- Cross tie between the two side plates of a swinging roller arm, so that both move as one.
- The plates are 5 mm polycarbonate, with their inner faces 121 mm apart. Each has a 5.5 mm hole 95 mm from the hinge, on the line to the roller, which is 175 mm from the hinge.
- Each plate has its own air cylinder, worth up to 4.3 N m about the hinge. If one fails, the tie must be able to carry the other's effort across alone.
- Cubes rub and knock against the arm.
- The plates get broken and must be quick to change.
- Two a year.

The worst case is one dead cylinder. The tie then passes 4.3 / 0.095 = 45 N from plate to plate. With its ends held square, that is 45 x 0.0605 = 2.7 N m at each end. A 12 mm hex bar has a modulus of 180 mm³, so the stress is 15 MPa, little for 6061-T6.

Strength would allow a thinner bar, but the ends matter more. Twelve millimetres leaves a good wall round an M5 thread and a broad face against the soft polycarbonate. The flats take a spanner while a screw is undone, which saves time when a broken plate is changed.

The bar is sawn, faced to 121 mm and tapped 16 mm deep at each end. An M5 x 16 screw reaches 11 mm into it after passing the plate. The ends are chamfered, and the bar is anodised against scuffing.

The model, in CadQuery:

```python
"""Roller post."""

import math
import cadquery as cq

TUBE = 25
POST_HEX = 12
THIN, PLATE = 2, 5
HEX_BEARING = dict(outside=28.575, flange=31.1, bore=None, depth=6.5)  # FR8 flanged bearing with a hex bore
LEAD_IN = 0.4  # chamfer at the mouth of a seat and on the end of a shaft
RING_PROUD = 0.25  # the inner ring stands proud of the outer one on the plain side
RING = HEX_BEARING["depth"] + RING_PROUD
STANDOFF_THREAD = (5, 0.8, 16, 19)
BEAM_IN = 25
BEAM_OUT = BEAM_IN + TUBE
EAR_IN = BEAM_OUT + THIN
ROLLER_OUT = EAR_IN + 2 * RING  # outer face of a roller arm plate


def chamfered_hex(across, long):
    end, run = across / 2 - LEAD_IN, 3
    envelope = (
        cq.Workplane("XZ")
        .polyline([(0, 0), (end, 0), (end + run, run), (end + run, long - run), (end, long), (0, long)])
        .close()
        .revolve(360, (0, 0, 0), (0, 1, 0))
    )
    return cq.Workplane("XY").polygon(6, 2 * across / math.sqrt(3)).extrude(long).intersect(envelope)


def hex_bar(across, long, thread):
    """Hex bar along z from 0, tapped at both ends."""
    size, pitch, deep, drilled = thread
    bar = chamfered_hex(across, long)
    for end in (">Z", "<Z"):
        bar = bar.faces(end).workplane(origin=(0, 0, 0)).hole(size - pitch, drilled)
        bar = bar.faces(end).workplane(origin=(0, 0, 0)).hole(size, deep)
    return bar


result = hex_bar(POST_HEX, 2 * (ROLLER_OUT - PLATE), STANDOFF_THREAD)
```
